- Shields one row of bare busbars on top of a battery's six cells from dropped tools and loose wires. The bars are at 19.2 V, with up to 6 kA behind them.
- Sizes in mm from the middle of the cell row, on the cells' top faces: x along the row, y rearward.
- A plastic carrier holds two rows, at y = ±61.5. Each row lies between two long ribs, 43 from middle to middle, 1.3 thick at the top, 11 high and ending at x = ±222. The rib nearer the vents has notches for wires, 12 wide and open at the top; the rear row's outermost ones run from x = ±190 to ±202.
- The bars rise to 9.6. The front row's bars end at x = ±202. In the rear row, end tabs climb past the ribs' height at x = ±206.
- The cells' vents, within y = ±13, must stay open, and the bars' welds in view.
- The case is sealed; cells reach about 52 °C and may vent hot gas.
- Two per battery, 60,000 a year.

Nothing here needs a formed shape, so each cover is a flat strip, die cut from clear, flame-retardant polycarbonate film 0.5 thick and glued to the ribs. The welds stay visible through it.

- **Two strips, not one sheet:** they leave 77 mm open along the middle of the cells, so a vent can blow upward freely.
- **Width 46:** the film reaches 0.9 past the outer faces of both ribs, which gives the glue the ribs' full width between the notches. Lying at 11, it clears the bars' highest point by 1.4.
- **Length 407:** the ends stop at x = ±203.5, 2.5 short of where the rear row's tabs come through. The same strip serves the front row, where it reaches just over 1 mm past the outer bars. The tabs' raised ends are not covered, so work near them still needs insulated tools. A strip of 400.5 would leave the last 2 mm of the front row's outer bars open, though the whole row is to be shielded. The rear strip's inner corners would also hang unglued for 10 mm over the outermost notches; at 407 they rest on about 1 mm of rib beyond them.

The part in OpenSCAD (millimetres):

```openscad
// Busbar cover. The origin is the middle of the strip's underside,
// which lies at x = 0, y = 61.5 or -61.5, 11 above the cells' tops.

$fn = 96;

CELL_T = 71.7;
CELL_COUNT = 6;
CELL_GAP = 2.8;
FILM_T = 0.5;
CELL_PITCH = CELL_T + CELL_GAP;
CELL_X = [for (k = [0 : CELL_COUNT - 1]) (k - (CELL_COUNT - 1) / 2) * CELL_PITCH];
BUSBAR_END = 16;  // from the last cell's middle to the end of the front row's bars
END_LAP = 1.25;  // the strip's reach past those bars
CARRIER_RIB_T = 1.5;
CHANNEL_W = 43;

w = 2 * (CELL_X[CELL_COUNT - 1] + BUSBAR_END + END_LAP);
h = CHANNEL_W + 2 * CARRIER_RIB_T;
t = FILM_T;
r = 2;

module oblong(w, h, r) {
    offset(r = r)
        square([w - 2 * r, h - 2 * r], center = true);
}

linear_extrude(height = t)
    oblong(w, h, r);
```
